This hub joins a wrist actuator's rotor to interchangeable tools on an underwater arm. The datum is the tool face. Tools need six M8 threads at 0° and every 60° on an 80 mm circle, an 8 mm dowel at 210° on it, a 45 mm spigot 3 mm high, and oil at −30° and 90°, 36 mm out, within 12 mm seal recesses. The rotor has a 35 mm journal, then a 26.5 mm square from 10.5 mm behind the face to 2.5 mm ahead, with an M16 thread in its end. The hub backs a bearing shim 13.5 mm behind the face. A fixed boss of 65 mm ends 10 mm behind it, and an 80 × 8 mm lip seal runs on that boss. A fixed 122 mm sleeve ends 29 mm behind. Two 7/16-20 UNF hoses bring oil at 210 bar. Torque reaches 410 Nm, and oil in the tool's 45 mm cylinder pushes it off. 12 a year, in sea water.

Torque, sealing and high-pressure oil all meet in 28 mm of length, so I choose 420 stainless, turned first so that pilot, seal seat and spigot run true.

The hub presses on the journal and square. The square carries the torque, and a stud in the rotor's M16 thread clamps the hub home. Its middle reaches back as a 44 mm boss to hold the bearing shim. Round that, a 67 mm room clears the fixed boss, and an 80 mm seat at the back holds the lip seal.

Outside it is 122 mm, flush with the sleeve and 1 mm from it. The hose ports enter radially at −30° and 90°, between the M8 threads. Their oilways to the tool face lie 38 mm out, still inside the seal recesses but 2.5 mm clear of the inner room.

Oil pushes the tool off with 21 MPa × 1,590 mm² = 33 kN, or 5.6 kN per screw, which the 12 mm deep M8 threads take. A face groove holds a 50 mm O-ring.

CAD program (FreeCAD, mm):

```python
"""Tool hub. Pressed on the pilot and square of the wrist's rotor; takes the gripper's two hoses.
z = 0 is the wrist actuator's mounting face; z runs toward the tool, and the tool face lies at z = 99."""

import math
import FreeCAD as App
import Part
from FreeCAD import Vector

X, Y, Z = Vector(1, 0, 0), Vector(0, 1, 0), Vector(0, 0, 1)


def polar(radius, degrees):
    return radius * math.cos(math.radians(degrees)), radius * math.sin(math.radians(degrees))


def circle_of(count, diameter, first=0):
    return [polar(diameter / 2, first + 360 * k / count) for k in range(count)]


TOOL_FACE = 99  # from the wrist actuator's mounting face to the tool face
PRESS = 0.06
SPIGOT_PLAY = 0.04
LEAD = 0.6
BEARING_FIT = 0.02  # m5 journals, N7 housings
PORT = 11.11  # 7/16-20 UNF, SAE J1926-1
PORT_SEAT, PORT_SEAT_ANGLE = 12.45, 12  # the cone for the stud's O-ring
PITCH = {8: 1.25, PORT: 1.27}
PORT_DEPTH, OILWAY, SPOT_FACE, SPOT_DEPTH = 11.5, 4, 21, 1.5

# the wrist's vane actuator
width = 40
cover = 21  # mounting face to the chamber
bearing = (35, 55, 14)  # bore, outside, width
wall = 10  # chamber to the bearing
boss = 65
depth = 28  # chamber to the end of the boss
square = (26.5, 3.2, 88.5)  # across flats, corner radius, from
front = cover + width
journal = bearing[0]
pilot = journal + BEARING_FIT - PRESS  # The bore of a hub that is pressed on the journal.
shim_at = front + wall + bearing[2]

SHIM = 0.5  # between the front cone and the hub, peeled to centre the rotor; the lock nut then sets the preload, on the bench, with the bolts drawn up on nuts
LIP_SEAL = (15, 8)
SLEEVE_D = 122
HUB_FROM = 71
HUB_PORT_Z = 84
HUB_PORTS = (-30, 90)
HUB_SPIGOT = 3
TOOL_SCREWS, TOOL_DOWEL, TOOL_OILWAY_R, TOOL_SEAL = circle_of(6, 80), [polar(40, 210)], 36, (50, 1.5)
GRIP_BORE = 45


def half_section(profile):
    """(radius, z) round a turned piece, from its corners (diameter, z) or (diameter, z, chamfer)."""
    corners, points = [Vector(c[0] / 2, 0, c[1]) for c in profile], []
    for k, corner in enumerate(corners):
        if len(profile[k]) > 2:
            for n in (corners[k - 1], corners[(k + 1) % len(corners)]):
                points.append(corner + (n - corner).normalize() * profile[k][2])
        else:
            points.append(corner)
    return points


def turned(profile):
    points = half_section(profile)
    return Part.Face(Part.makePolygon(points + points[:1])).revolve(Vector(0, 0, 0), Z, 360)


def on(level, spots):
    """Places on the face that looks along z and lies at that level."""
    return [App.Placement(Vector(u, v, level), App.Rotation()) for u, v in spots]


def around(radius, z, angles):
    """Places on a round face: their z points outward, their x along the axis."""
    places = []
    for a in angles:
        turn = App.Rotation(Z, a)
        places.append(App.Placement(turn.multVec(Vector(radius, 0, z)), turn * App.Rotation(Y, 90)))
    return places


def bore(piece, places, steps):
    """Cuts a stepped hole of (diameter, depth) under each place."""
    cutter = turned([(0, -steps[-1][1]), *[(d, -deep) for d, deep in reversed(steps)], (0, -steps[0][1])])
    for place in places:
        piece = piece.cut(cutter.transformed(place.toMatrix()))
    return piece


def hole(piece, places, d, depth):
    return bore(piece, places, [(d, 0), (d, depth)])


def seat(piece, places, d, depth):
    """A fitted hole with its lead-in."""
    return bore(piece, places, [(d + 2 * LEAD, 0), (d, LEAD), (d, depth)])


def tap_drill(d):
    return round((d - PITCH[d]) * 10 + 0.01) / 10


def thread_steps(d, depth, start=0):
    return [(d, start), (d, depth), (tap_drill(d), depth), (tap_drill(d), depth + round(2 * PITCH[d], 1))]


def tapped(piece, places, d, depth):
    return bore(piece, places, thread_steps(d, depth))


def port_steps():
    """SAE J1926-1: the O-ring's cone, the thread and its core."""
    cone = (PORT_SEAT - PORT) / 2 / math.tan(math.radians(PORT_SEAT_ANGLE))
    return [(PORT_SEAT, 0), *thread_steps(PORT, PORT_DEPTH, cone)]


def port(piece, places, depth, way):
    """A spot-faced 7/16-20 port and the drilling behind it."""
    steps = port_steps()
    return bore(piece, places, [(SPOT_FACE, -2 * SPOT_DEPTH), (SPOT_FACE, 0), *steps, (way, steps[-1][1]), (way, depth)])


HUB_BACK, HUB_END, HUB_ROOM = shim_at + SHIM, TOOL_FACE + HUB_SPIGOT, boss + 2
ROOM_END = front + depth + 1
SEAL_D, SEAL_FLOOR = TOOL_SEAL[0] + 2.8 * TOOL_SEAL[1], TOOL_FACE - 0.75 * TOOL_SEAL[1]
TOOL_HUB = [(boss + LIP_SEAL[0], HUB_FROM, LEAD), (SLEEVE_D, HUB_FROM, LEAD), (SLEEVE_D, TOOL_FACE, 0.4),
            (SEAL_D, TOOL_FACE), (SEAL_D, SEAL_FLOOR), (TOOL_SEAL[0], SEAL_FLOOR), (TOOL_SEAL[0], TOOL_FACE),
            (GRIP_BORE - SPIGOT_PLAY, TOOL_FACE), (GRIP_BORE - SPIGOT_PLAY, HUB_END, 0.3), (25, HUB_END), (25, square[2]),
            (pilot, square[2]), (pilot, HUB_BACK, 0.3), (44, HUB_BACK), (44, ROOM_END),
            (HUB_ROOM, ROOM_END), (HUB_ROOM, HUB_FROM + LIP_SEAL[1]), (boss + LIP_SEAL[0], HUB_FROM + LIP_SEAL[1])]

hub = turned(TOOL_HUB)

# the square, cut from the pilot's bore out through the spigot
flats = square[0]
socket = Part.makeBox(flats, flats, HUB_END + 1 - HUB_BACK, Vector(-flats / 2, -flats / 2, HUB_BACK))
upright = [e for e in socket.Edges if e.BoundBox.XLength < 0.01 and e.BoundBox.YLength < 0.01]
hub = hub.cut(socket.makeFillet(square[1], upright))

hub = tapped(hub, on(TOOL_FACE, TOOL_SCREWS), 8, 12)
hub = seat(hub, on(TOOL_FACE, TOOL_DOWEL), 8, 9.5)
hub = port(hub, around(SLEEVE_D / 2 - SPOT_DEPTH, HUB_PORT_Z, HUB_PORTS), 24, 5)
hub = hole(hub, on(TOOL_FACE, [polar(TOOL_OILWAY_R + 2, a) for a in HUB_PORTS]), OILWAY, TOOL_FACE - HUB_PORT_Z)

result = hub.removeSplitter()
Part.show(result)
```
